A swinging gripper jaw, 1,000 a year. Origin on its pivot, x outward, z up. It turns on two bushes, 12 mm outside and 9 long with 1 mm flanges, in a fork 24.16 mm wide that ends at x = 14.5. The floor lies at z = -13.5, but at -28 inward of x = 1.5. A hardened roller, 13.97 x 22 mm, drives it along x = -18, from z = -15.5 upright to 18.5 at 90° out, and can drop to -18.5. Upright, 510 N down on the roller must give 38 Nm after friction. At worst it presses with 8.8 kN. The driver's web stands at x = -34.5, and a cover's edge at x = -14.5, z = 31.5 should stay nearly closed. Fingers use M8 at z = 44.5 and 69.5 on both faces, 12 mm sleeves outside, 10 mm dowels inside. The end takes 1,200 N.

The roller's path and the torque fix the slot. A straight slot leaning 11° gives an arm of 18 + 15.5 / tan 11° = 98 mm, so 510 N makes 50 Nm before friction, and the full rise turns the jaw 90°. It is 14 mm wide and open at the bottom, so the jaw lifts off its roller.

At 8.8 kN the line contact reaches about 1,480 MPa. That calls for 16MnCr5, milled from flat bar, case-hardened below the finger threads and ground on flanks, bore and slot. The heel beside the slot is 9.5 mm thick and bends to about 170 MPa.

The back is an arc of 34 mm radius about the pivot. It clears the web by 0.5 mm and passes the cover's edge with 0.7 mm at any angle. The hub's radius is 12.5 mm, 1 mm clear of the fork floor, and the finger widens to 20 mm only above z = 31, which lies outside the fork when the jaw is open.

CAD program (CadQuery, mm):

```python
"""Jaw."""

from math import cos, radians, sin, sqrt
import cadquery as cq

M8 = (8, 1.25, 6.8)
EDGE = 0.5  # chamfer on outside edges
LEAD = 0.4  # lead-in of the finger seats
JAW_W, JAW_INNER, JAW_OUTER, JAW_TIP, JAW_SHOULDER = 22, -5.5, 14.5, 79.5, 31
HUB_R, BACK_R, HEEL_T, HEEL_R, ROOT_R = 12.5, 34, 9.5, 3, 5.5
FINGER_HOLES = (JAW_TIP - 10, JAW_TIP - 35)  # M8
OUTER_SEAT_D, FINGER_SEAT_DEPTH = 12, 2.6  # H7 for ZBH-12 centring sleeves
INNER_SEAT_D = 10  # H7 for hollow dowels 10 x 8.2; the lower one stays above the cover
FINGER_FACES = ((JAW_OUTER, 1, OUTER_SEAT_D), (JAW_INNER, -1, INNER_SEAT_D))  # x, outward, seat
BUSH_D = 12
BUSH_LEAD = 1
CRANK = 18
DROP = 15.5
SLOT_LEAN, SLOT_OVERRUN, SLOT_MOUTH, SLOT_LEAD = 11, 0.5, 23.5, 1
SLOT_W = 14
SLOT_WAY = (sin(radians(SLOT_LEAN)), cos(radians(SLOT_LEAN)))
SLOT_OFFSET = CRANK * SLOT_WAY[1] - DROP * SLOT_WAY[0]
SLOT_ROOT = sqrt(CRANK**2 - SLOT_OFFSET**2) - SLOT_OVERRUN
SIDES = (1, -1)


def slot_point(across, along):
    """A point of the jaw, from its pivot: inward across the slot, and along it toward its mouth."""
    return -across * SLOT_WAY[1] - along * SLOT_WAY[0], across * SLOT_WAY[0] - along * SLOT_WAY[1]


def corner_edge(body, corner):
    """The edge across the jaw's width at a corner of its outline."""
    return body.edges("|Y").edges(cq.selectors.NearestToPointSelector((corner[0], 0, corner[1])))


def jaw_blank():
    """Finger, hub, heel, and the round back that shuts the cover's notch."""
    neck = JAW_SHOULDER - sqrt(ROOT_R**2 - (ROOT_R - JAW_OUTER + HUB_R) ** 2)
    nape = (JAW_INNER, sqrt(BACK_R**2 - JAW_INNER**2))
    edge = SLOT_OFFSET - SLOT_W / 2 - HEEL_T
    horn, heel = slot_point(sqrt(BACK_R**2 - SLOT_MOUTH**2), SLOT_MOUTH), slot_point(edge, SLOT_MOUTH)
    throat = slot_point(edge, sqrt(HUB_R**2 - edge**2))
    blank = (
        cq.Workplane("XZ", origin=(0, JAW_W / 2, 0))
        .moveTo(HUB_R, 0)
        .lineTo(HUB_R, neck)
        .radiusArc((JAW_OUTER, JAW_SHOULDER), ROOT_R)
        .lineTo(JAW_OUTER, JAW_TIP)
        .lineTo(JAW_INNER, JAW_TIP)
        .lineTo(*nape)
        .threePointArc((-BACK_R, 0), horn)
        .lineTo(*heel)
        .lineTo(*throat)
        .threePointArc((0, -HUB_R), (HUB_R, 0))
        .close()
        .extrude(JAW_W)
    )
    for corner, radius in ((nape, ROOT_R), (horn, HEEL_R), (heel, HEEL_R), (throat, ROOT_R)):
        blank = corner_edge(blank, corner).fillet(radius)
    return blank.edges("|Y and >Z").chamfer(EDGE)


def slotted_jaw():
    """The slot is open, so that the jaw lifts off its roller."""
    slot = (
        cq.Workplane("XZ", origin=(0, JAW_W / 2, 0))
        .pushPoints([slot_point(SLOT_OFFSET, SLOT_MOUTH)])
        .slot2D(2 * (SLOT_MOUTH - SLOT_ROOT) + SLOT_W, SLOT_W, 90 - SLOT_LEAN)
        .extrude(JAW_W)
    )
    body = jaw_blank().cut(slot)
    for side in SIDES:
        lip = slot_point(SLOT_OFFSET + side * SLOT_W / 2, SLOT_MOUTH)
        body = corner_edge(body, lip).chamfer(SLOT_LEAD)
    return body


jaw = slotted_jaw().faces("<Y or >Y").edges().chamfer(EDGE)
jaw = (
    jaw.copyWorkplane(cq.Workplane("XZ", origin=(0, -JAW_W / 2, 0)))
    .hole(BUSH_D)
    .edges("%CIRCLE")
    .edges(cq.selectors.BoxSelector((-1, -JAW_W, -1), (1, JAW_W, 1)))
    .chamfer(BUSH_LEAD)
)
for x, outward, seat in FINGER_FACES:
    face = cq.Plane(origin=(x, 0, 0), xDir=(0, 0, 1), normal=(outward, 0, 0))
    jaw = (
        jaw.copyWorkplane(cq.Workplane(face))
        .pushPoints([(z, 0) for z in FINGER_HOLES])
        .cboreHole(M8[0], seat, FINGER_SEAT_DEPTH, (JAW_OUTER - JAW_INNER) / 2)
        .edges("%CIRCLE")
        .edges(cq.selectors.BoxSelector((x - 0.1, -1, JAW_SHOULDER), (x + 0.1, 1, JAW_TIP)))
        .chamfer(LEAD)
    )

result = jaw
```
